- Carries a welding robot's tool flange and its gears from one side, leaving the flange axis open for a cable.
- Datum: bend axis (y) crosses flange axis (z); tool toward −z.
- Bend reducer: face y −101, spigot 67, eleven M4 at radius 38.5, every 22.5° from −22.5°. Peak 127 N m.
- Shaft carrier: same bore, seat y −94, three M3 at radius 27, at −25°, 90° and 205°.
- Side shaft: parallel to z at y −68; flanged 22 mm bearings seated at z −133 and −26; mitre gears above.
- Idler: at x −45.6, y −53.1; wheel 78; 16 mm bearing from z −105 to −100, spring above.
- Flange gear 117.5, under a 68 × 8 seal at z −133.
- Closing plate at z −165, drilled to suit. Cable guard at z −121: M4 at radius 48, 20° and 160°.
- Encoder gauge: enters a 4 mm hole in the head's +x side, at y −92, z 0, when the flange axis is square to the forearm.
- The side shaft's mesh cannot be adjusted.
- Grease inside, spatter outside. 300 a year.

Two gear rooms, a shaft tunnel and a side-mounted head must become one stiff, tight body. Milling it from solid would waste most of a large block, so it is sand cast in A356. One core forms the gear room and another, outside, the neck under the head.

The outside follows the gears: a 140 mm round for the flange gear, swelling to a pear round the idler, then drawing in to the 96 mm head. The 119 mm bore leaves about 10 mm of wall.

The reducer's 127 N m puts 127 / 0.0385 / 11 = 300 N on each M4 screw, which friction under a normal preload holds.

With no adjustment, the first mesh depends on its bores. Side-shaft bore and idler seat are H7, within 0.03 of the plate's two dowel holes, and are finished in one set-up with them. Grease enters by a threaded port in the side, and two vents let it out while filling. The upper vent's boss slopes. A spot face at y −43.5 would not clean up: above z 10 the cast skin lies up to 0.2 mm below it, and the plug could not seal all round. The face is therefore sunk to y −44.5, about 0.8 mm under the skin at its lowest, which leaves 5.5 mm of thread.

The model, in FreeCAD:

```python
"""Wrist housing."""

import math
import FreeCAD as App
import Part
from FreeCAD import Vector

UP = Vector(0, 0, 1)
DOWN = Vector(0, 0, -1)
FRONT = Vector(1, 0, 0)
NEAR = Vector(0, -1, 0)
FAR = Vector(0, 1, 0)
PITCH = {3: 0.5, 4: 0.7, 5: 0.8, 6: 1, 8: 1.25, 10: 1.5, 12: 1.75, 14: 2, 16: 2, 20: 2.5}  # ISO 261 coarse
TAP_DRILL = {3: 2.5, 4: 3.3, 5: 4.2, 6: 5, 8: 6.8, 10: 8.5, 12: 10.2, 14: 12}
CLEAR = {3: 3.4, 4: 4.5, 5: 5.5, 6: 6.6, 8: 9, 10: 11, 12: 13.5, 14: 15.5, 16: 18}  # ISO 273 medium, except M16, which is 17.5 there


class Holes:
    """Like holes. Kinds: through, blind, flat (a counterbore or spot face), ream, pin (blind, reamed in a jig), tap, tap through."""

    def __init__(self, spots, out, d, depth, kind="through"):
        self.spots, self.out, self.d, self.depth, self.kind = spots, out, d, depth, kind

    def above(self, height, d, depth, kind="through"):
        return Holes([p + self.out * height for p in self.spots], self.out, d, depth, kind)

    def drilled(self):
        if self.kind == "tap":
            return self.depth + 3 * PITCH[self.d]
        return self.depth + (2 if self.kind == "ream" else 0)


def polar(r, degrees, centre=(0, 0)):
    return (centre[0] + r * math.cos(math.radians(degrees)), centre[1] + r * math.sin(math.radians(degrees)))


def ring(d, count, start=0.0, centre=(0, 0)):
    return [polar(d / 2, start + 360 * k / count, centre) for k in range(count)]


def on_y(y, spots):
    return [Vector(x, y, z) for x, z in spots]


def on_z(z, spots):
    return [Vector(x, y, z) for x, y in spots]


def side(y):
    """The plane at y, seen from the near side: its x and y are the link's x and z."""
    return App.Placement(Vector(0, y, 0), App.Rotation(Vector(1, 0, 0), 90))


def level(z):
    return App.Placement(Vector(0, 0, z), App.Rotation())


def rounded(corners):
    """An outline is a list of rounds (x, y, radius), anticlockwise, joined by their tangents; a hollow one has a
    negative radius. This gives the rounds of a polygon with the corners (x, y, radius)."""
    rounds = []
    for k, (x, y, r) in enumerate(corners):
        before, after = corners[k - 1], corners[(k + 1) % len(corners)]
        a = Vector(before[0] - x, before[1] - y, 0)
        b = Vector(after[0] - x, after[1] - y, 0)
        a.normalize()
        b.normalize()
        middle = a + b
        middle.normalize()
        centre = Vector(x, y, 0) + middle * (r / math.sin(math.acos(a.dot(b)) / 2))
        rounds.append((centre.x, centre.y, math.copysign(r, b.cross(a).z)))
    return rounds


def oblong(u0, u1, v0, v1, r):
    return rounded([(u0, v0, r), (u1, v0, r), (u1, v1, r), (u0, v1, r)])


STOCK = 3
LEAD = 0.8
TIGHT = 0.02
PRESS = 0.03


def zero_hole(spot, out, depth=6.5):
    """One of a pair of reamed holes on the two sides of a joint. A gauge with two pins enters both at one angle only, where the encoder is then set: here 90 degrees, with the flange axis square to the forearm."""
    return Holes([spot], out, 4, depth, "pin")


WRIST_FACE, HEAD_D, HEAD_INNER, BEVEL_BOSS_D, BEVEL_BOSS = -101, 96, -80, 60, -43
GEARBOX_D = 140
GEARBOX_TOP = -121
GEARBOX_UNDER = -165
PEAR = [(0, 0, GEARBOX_D / 2), (-46, -53, 50), (-4, -38, 65)]
WRIST_SECTIONS = [  # height, and the rear and front rounds: the pear draws in to the neck under the head
    (GEARBOX_UNDER - STOCK, *PEAR[1:]),
    (-120, (-44, -55, 46), (-3, -42, 58)),
    (-65, (-39, -62, 37), (9, -63, 36)),
    (-10, (-20, -81, 18), (24, -81, 18)),
]
WRIST_SWEEP = rounded([(-130, -200, 1), (100, -200, 1), (100, GEARBOX_TOP, 1), (HEAD_INNER + 5, GEARBOX_TOP, 42), (HEAD_INNER + 1, 70, 1), (-130, 70, 1)])  # the inner face, seen from the front
WRIST_RIB = [(0, 0, BEVEL_BOSS_D / 2), (-72, -18, -41), (-41, -86, 25), (-43, -150, 25), (6, -150, 30)]  # over the mitre gears, their shaft and the idler
RIB_FOOT, WRIST_FACE_FOOT, GEARBOX_TAPER = -37, -108, 1 / 30
GATE_FLAT = -102.3  # where the casting's gate is milled off


def pitch_r(gear):
    module, teeth = gear
    return module * teeth / 2


GLAND = 1.5
WAVE_OUT_PILOT = 67
WAVE_OUT_SPOTS = [polar(38.5, 22.5 * k) for k in range(-1, 10)]
MITRE_BACK = 24.5
SIDE_PINION, IDLER_WHEEL, IDLER_PINION, RING_GEAR = (1, 20), (1, 76), (1.25, 20), (1.25, 92)  # module, teeth
SIDE_SHAFT_Y = -68
FIRST_CENTRES, LAST_CENTRES = pitch_r(SIDE_PINION) + pitch_r(IDLER_WHEEL), pitch_r(IDLER_PINION) + pitch_r(RING_GEAR)
IDLER_WAY = -90 - math.degrees(math.acos((LAST_CENTRES**2 + SIDE_SHAFT_Y**2 - FIRST_CENTRES**2) / (-2 * LAST_CENTRES * SIDE_SHAFT_Y)))
IDLER_SPOT = polar(LAST_CENTRES, IDLER_WAY)
SHAFT_BEARING = (10, 22, 6)
BEARING_LIP = (25, 1.5)
IDLER_BEARING = (8, 16, 5)
GEAR_CEILING, HEAD_FLOOR, IDLER_TOP = -133, -MITRE_BACK - BEARING_LIP[1], -100
IDLER_SHOULDER, IDLER_SPRING = IDLER_TOP - IDLER_BEARING[2], (12, 15.8, 1.5)  # a wave washer on the upper bearing, which slides in its seat, takes up the end play: bore, outside, fitted height
J6_SEAL = (55, 68, 8)
QUILL_FACE = SIDE_SHAFT_Y + HEAD_FLOOR
QUILL_TAPS = Holes(on_y(QUILL_FACE, [polar(27, a) for a in (-25, 90, 205)]), NEAR, 3, 8, "tap")
HEAD_BORE = (Vector(0, WRIST_FACE, 0), NEAR, [(WAVE_OUT_PILOT, QUILL_FACE - WRIST_FACE)], (WAVE_OUT_PILOT,))
HEAD_POCKET = (side(-50), oblong(-20, 20, HEAD_FLOOR, 19, 7), -50 - QUILL_FACE)
HEAD_HOLES = Holes(on_y(HEAD_INNER, WAVE_OUT_SPOTS), FAR, CLEAR[4], HEAD_INNER - WRIST_FACE)
HEAD_SPOTS = HEAD_HOLES.above(4, 8, 4, "flat")
GEAR_DEPTH = GEAR_CEILING - GEARBOX_UNDER
RING_ROOM = (Vector(0, 0, GEARBOX_UNDER), DOWN, [(119, GEAR_DEPTH), (J6_SEAL[1], GEAR_DEPTH + J6_SEAL[2]), (58, 46)], (J6_SEAL[1],))
IDLER_ROOM = (Vector(*IDLER_SPOT, GEARBOX_UNDER), DOWN, [(79, GEAR_DEPTH)])
IDLER_WAY_HOLE = Holes([Vector(*IDLER_SPOT, GEAR_CEILING)], DOWN, 22, IDLER_SHOULDER - GEAR_CEILING, "flat")
IDLER_SEAT = IDLER_WAY_HOLE.above(-IDLER_WAY_HOLE.depth, IDLER_BEARING[1] + TIGHT / 2, IDLER_BEARING[2] + IDLER_SPRING[2], "flat")
IDLER_VENT = IDLER_SEAT.above(-IDLER_SEAT.depth, 10, 16, "blind")
SIDE_SHAFT_ROOM = (Vector(0, SIDE_SHAFT_Y, GEARBOX_UNDER), DOWN, [(30, GEAR_DEPTH)])
SIDE_SHAFT_HOLE = Holes([Vector(0, SIDE_SHAFT_Y, GEAR_CEILING)], DOWN, SHAFT_BEARING[1], HEAD_FLOOR - GEAR_CEILING + 2, "ream")
PLATE_TAPS = Holes(on_z(GEARBOX_UNDER, [*(polar(65, a) for a in (-30, 20, 70, 120)), polar(67, 170), (26, -88), *(polar(45, a, IDLER_SPOT) for a in (195, 245))]), DOWN, 4, 11, "tap")
PLATE_DOWELS = Holes(on_z(GEARBOX_UNDER, [(40, -68), polar(65, 145)]), DOWN, 4 + PRESS, 7, "ream")
HEAD_ZERO = zero_hole(Vector(HEAD_D / 2 + 0.5, -92, 0), FRONT, 5)
WRIST_CAP_SPOT = (IDLER_SPOT[0] + 3, -87)
WRIST_CAP_D = 36
WRIST_CAP_HOLE = Holes(on_y(WRIST_FACE, [WRIST_CAP_SPOT]), NEAR, 16, 50, "blind")
WRIST_CAP_GLAND = (WRIST_CAP_HOLE.spots[0], NEAR, [(21, GLAND)])
WRIST_CAP_TAPS = Holes(on_y(WRIST_FACE, ring(WRIST_CAP_D - 8, 4, 45, WRIST_CAP_SPOT)), NEAR, 3, 8, "tap")
WRIST_PLUG_SPOT, WRIST_PLUG_D = (5, -82), 24
WRIST_PLUG_TAP = Holes(on_y(WRIST_FACE, [WRIST_PLUG_SPOT]), NEAR, 10, 31, "tap through")
WRIST_VENTS = [Holes([Vector(*spot)], FAR, 8, depth, "tap through") for spot, depth in (((0, BEVEL_BOSS - 1.5, 8), 5.5), ((0, 68, -143), 9.5))]  # the upper one is sunk so far that its face cleans up on the sloping boss
WRIST_VENT_FACES = [vent.above(1.5, 13, 1.5, "flat") for vent in WRIST_VENTS]
GUARD_TAPS = Holes(on_z(GEARBOX_TOP, [polar(48, a) for a in (20, 160)]), UP, 4, 7, "tap")


def outline(plane, rounds):
    """The wire around the rounds: the straight from each round to the next, then the arc of that one."""
    def point(r, way, centre):
        return plane.multVec(Vector(*polar(r, way, centre), 0))

    count = len(rounds)
    ways = []
    for k, (x, y, r) in enumerate(rounds):
        u, v, s = rounds[(k + 1) % count]
        ways.append(math.degrees(math.atan2(v - y, u - x) - math.acos((r - s) / math.hypot(u - x, v - y))))
    edges = []
    for k, (x, y, r) in enumerate(rounds):
        u, v, s = rounds[(k + 1) % count]
        way, leave = ways[k], ways[(k + 1) % count]
        turn = (leave - way) % 360 if s > 0 else -((way - leave) % 360)
        a, b = point(r, way, (x, y)), point(s, way, (u, v))
        edges.append(Part.LineSegment(a, b).toShape())
        edges.append(Part.Arc(b, point(s, way + turn / 2, (u, v)), point(s, leave, (u, v))).toShape())
    return Part.Wire(edges)


def prism(plane, rounds, height):
    return Part.Face(outline(plane, rounds)).extrude(plane.Rotation.multVec(Vector(0, 0, height)))


def sharp_edges(body, hollow):
    """A body's sharp edges: its valleys, or else its ridges."""
    sharp = []
    for edge in body.Edges:
        if edge.Degenerated:
            continue
        middle = edge.valueAt(edge.getParameterByLength(edge.Length / 2))
        normals = [face.normalAt(*face.Surface.parameter(middle)) for face in body.ancestorsOfType(edge, Part.Face)]
        a, b = normals[0], normals[-1]
        if a.dot(b) < 0.97:
            across = a - b
            across.normalize()
            if body.isInside(middle + across * 0.2, 1e-6, True) == hollow:
                sharp.append(edge)
    return sharp


def blend(body, radius):
    """Fillets the valleys where the bodies of a casting meet."""
    return body.makeFillet(radius, sharp_edges(body, True))


def spun(section, at, out):
    """Revolves a half section about the axis at a place. Its corners are (diameter, z)."""
    points = [Vector(d / 2, 0, z) for d, z in section]
    body = Part.Face(Part.makePolygon(points + points[:1])).revolve(Vector(0, 0, 0), Vector(0, 0, 1), 360)
    body.Placement = App.Placement(at, App.Rotation(Vector(0, 0, 1), out))
    return body


def face_off(body, at, out):
    """Takes off all that stands beyond a machined face."""
    return body.cut(Part.makeCylinder(1200, 60, at, out))


def drill(body, *patterns):
    cutters = []
    for holes in patterns:
        d, deep = TAP_DRILL[holes.d] if holes.kind == "tap" else holes.d - 0.2 * (holes.kind == "ream"), holes.drilled()
        point = 0.18 * d * (holes.kind in ("tap", "ream", "blind"))  # 140 degree drill point
        over = 12 * (holes.kind == "flat")
        section = [(0, over), (holes.d, over), (holes.d, -holes.depth)]
        if deep > holes.depth:
            section += [(d, -holes.depth), (d, -deep)]
        section.append((0, -deep - point))
        cutters += [spun(section, spot, holes.out) for spot in holes.spots]
    return body.cut(cutters)


def bore(at, out, steps, fits=()):
    """A stepped bore: (diameter, depth) from the mouth inward. The diameters in fits have a lead-in."""
    section, top = [(0, 0)], 0
    for d, depth in steps:
        section += [(d + 2 * LEAD, -top), (d, -top - LEAD), (d, -depth)] if d in fits else [(d, -top), (d, -depth)]
        top = depth
    return spun(section + [(0, -top)], at, out)


def wrist_rib():
    rib = prism(side(0), WRIST_RIB, 5 - HEAD_INNER)
    rib = face_off(rib, Vector(0, BEVEL_BOSS, 0), Vector(0, -GEARBOX_TOP, RIB_FOOT - BEVEL_BOSS))
    top = max(rib.Faces, key=lambda f: f.CenterOfMass.y)
    rib = rib.makeFillet(11, top.Edges)
    return face_off(rib, Vector(0, 0, GEAR_CEILING), DOWN)


def wrist_skin():
    under, face = GEARBOX_UNDER - STOCK, WRIST_FACE - STOCK
    sections = [outline(level(z), [(0, 0, GEARBOX_D / 2 - (z - under) * GEARBOX_TAPER), rear, front]) for z, rear, front in WRIST_SECTIONS]
    skin = Part.makeLoft(sections, True, False, False, 8)
    skin = skin.fuse(Part.makeCylinder(HEAD_D / 2, 70, Vector(0, -125, 0), FAR)).removeSplitter()
    from_front = App.Placement(Vector(-120, 0, 0), App.Rotation(Vector(1, 1, 1), 120))  # its x and y are the link's y and z
    skin = skin.common(prism(from_front, WRIST_SWEEP, 240))
    skin = blend(skin, 14)
    skin = skin.makeFillet(5, [e for e in sharp_edges(skin, False) if e.BoundBox.YMin > WRIST_FACE and e.BoundBox.ZMin > GEARBOX_UNDER])
    skin = skin.fuse(wrist_rib()).removeSplitter()
    skin = blend(skin, 4)
    skin = face_off(skin, Vector(0, face, 0), NEAR)
    for (x, z), d in ((WRIST_CAP_SPOT, WRIST_CAP_D), (WRIST_PLUG_SPOT, WRIST_PLUG_D)):
        skin = skin.fuse(Part.makeCone(d / 2, d / 2 + 2, 18, Vector(x, face, z), FAR)).removeSplitter()
    return skin


wrist = wrist_skin()
wrist = wrist.cut(Part.makeBox(200, 10, HEAD_D - WRIST_FACE_FOOT, Vector(-100, WRIST_FACE - 10, WRIST_FACE_FOOT)))
wrist = face_off(wrist, Vector(0, GATE_FLAT, 0), NEAR)
wrist = face_off(wrist, Vector(0, 0, GEARBOX_UNDER), DOWN)
wrist = wrist.cut(prism(*HEAD_POCKET))
wrist = wrist.cut([bore(*b) for b in (HEAD_BORE, RING_ROOM, IDLER_ROOM, SIDE_SHAFT_ROOM, WRIST_CAP_GLAND)]).removeSplitter()
wrist = drill(wrist, HEAD_SPOTS, HEAD_HOLES, QUILL_TAPS, IDLER_WAY_HOLE, IDLER_SEAT, IDLER_VENT, SIDE_SHAFT_HOLE, PLATE_TAPS, PLATE_DOWELS, WRIST_CAP_HOLE, WRIST_CAP_TAPS, WRIST_PLUG_TAP, GUARD_TAPS,
              *WRIST_VENT_FACES, *WRIST_VENTS, HEAD_ZERO)

result = wrist.removeSplitter()
Part.show(result)
```
